Design the housing that holds and closes the gripping collet of a push-in fitting for 4 mm tube, at most 11 mm across and washed with chlorinated cleaners. Taking the body's end face as datum, the body offers a spigot 8.86 mm across down to 0.2 mm below it, narrowing to 8.4 mm at 0.8 mm, where a 10 mm barrel begins; a ring of 8.8 x 0.4 mm lies on the face and must be clamped. The collet has a 6.4 mm shank and eight sprung heads 7.7 mm across, with 20° flanks that end in square catches of 7.5 mm at 2.3 mm above the datum when drawn out; it must slide in 1 mm from there until its 9.8 mm flange, then 8.2 mm above the datum, is stopped, and there the heads open by 0.15 mm a side. A pull of 63 N on the heads must close them, but by no more than 0.2 mm a side, while the ring adds 17 N.

One boring pass shapes the inside if the bore only narrows toward the mouth, so it does: an 8.9 mm seat for the ring, an 8.25 mm chamber, a 20° cone, a square step and a 6.5 mm guide. The part is turned from cold-drawn 316.

In the chamber the opened heads measure 8.0 mm and run free. Pulled outward, they ride the cone down to 7.15 mm, closing 0.175 mm a side, and their catches then meet the step. The guide leaves the shank 0.05 mm a side, and the neck ends 8.2 mm above the datum to stop the flange.

The rim is turned straight inside and rolled into the body's dovetail at assembly, hooking about 0.17 mm a side. It ends 0.05 mm short of the barrel, so that it clamps the ring. At its thinnest the rim's wall is 0.45 mm, or 13 mm², and 80 N gives 6 MPa.

The part in build123d (millimetres):

```python
"""Sleeve, mouth upward. The brief's datum, the body's end face, lies at z = 9 (SEAT_Z)."""

from math import hypot, radians, sqrt, tan
from build123d import *

BARREL_D = 10
EDGE = 0.1
SEAM_Z = 8.2
SPIGOT_D, SEAT_Z = 8.86, 9
DOVETAIL_D, DOVETAIL_Z = 8.4, 8.8  # takes the sleeve's rolled rim
RING_T = 0.4
RIM_D, RIM_Z, RIM_ROOT_Z = 9.8, SEAM_Z + 0.05, 9.4
NECK_D, MOUTH_Z = 7.7, 17.2
SHOULDER_Z, SHOULDER_ANGLE, SHOULDER_FILLET = 11.3, 35, 1
SEAT_D, CHAMBER_D, GUIDE_D = 8.9, 8.25, 6.5
CONE_ANGLE, STEP_D = 20, 7.15  # the cone ends in a square step, which stops the collet's heads
CATCH_D = 7.5
CATCH_Z = 11.3


def run(large_d, small_d, angle):
    """Length of a cone between two diameters, at an angle to the axis."""
    return (large_d - small_d) / 2 / tan(radians(angle))


CHAMBER_Z = SEAT_Z + RING_T
CONE_Z = CATCH_Z - run(CHAMBER_D, CATCH_D, CONE_ANGLE)
STEP_Z = CATCH_Z + run(CATCH_D, STEP_D, CONE_ANGLE)
NECK_Z = SHOULDER_Z + run(BARREL_D, NECK_D, SHOULDER_ANGLE)
OPEN_RIM_D = sqrt(RIM_D**2 - DOVETAIL_D**2 + SEAT_D**2)  # the rim as turned holds the same metal


def section(*corners):
    """Half of a round piece's section, from (diameter, z) corners."""
    return Polygon(*[(d / 2, z) for d, z in corners], align=None)


def circle(builder, d, z):
    """The round edge of that diameter at that place."""
    edges = builder.edges().filter_by(GeomType.CIRCLE)
    return edges.sort_by(lambda e: hypot(e.radius - d / 2, e.arc_center.Z - z))[0]


rolled = True

rim_d, rim_bore_d, land_d = (RIM_D, DOVETAIL_D, SPIGOT_D) if rolled else (OPEN_RIM_D, SEAT_D, SEAT_D)
with BuildPart() as sleeve:
    with BuildSketch(Plane.XZ):  # rim, barrel, shoulder and neck
        section((0, RIM_Z), (rim_d, RIM_Z), (RIM_D, DOVETAIL_Z), (RIM_D, RIM_ROOT_Z), (BARREL_D, RIM_ROOT_Z + EDGE),
                (BARREL_D, SHOULDER_Z), (NECK_D, NECK_Z), (NECK_D, MOUTH_Z), (0, MOUTH_Z))
    revolve(axis=Axis.Z)
    with BuildSketch(Plane.XZ):  # seat, chamber, cone, step and guide
        section((0, SEAM_Z), (rim_bore_d, SEAM_Z), (land_d, DOVETAIL_Z), (SEAT_D, SEAT_Z), (SEAT_D, CHAMBER_Z),
                (CHAMBER_D, CHAMBER_Z), (CHAMBER_D, CONE_Z), (STEP_D, STEP_Z), (GUIDE_D, STEP_Z), (GUIDE_D, MOUTH_Z),
                (0, MOUTH_Z))
    revolve(axis=Axis.Z, mode=Mode.SUBTRACT)
    fillet([circle(sleeve, BARREL_D, SHOULDER_Z), circle(sleeve, NECK_D, NECK_Z)], SHOULDER_FILLET)
    chamfer([circle(sleeve, rim_bore_d, RIM_Z), circle(sleeve, NECK_D, MOUTH_Z), circle(sleeve, GUIDE_D, MOUTH_Z)], EDGE)

result = sleeve.part
```
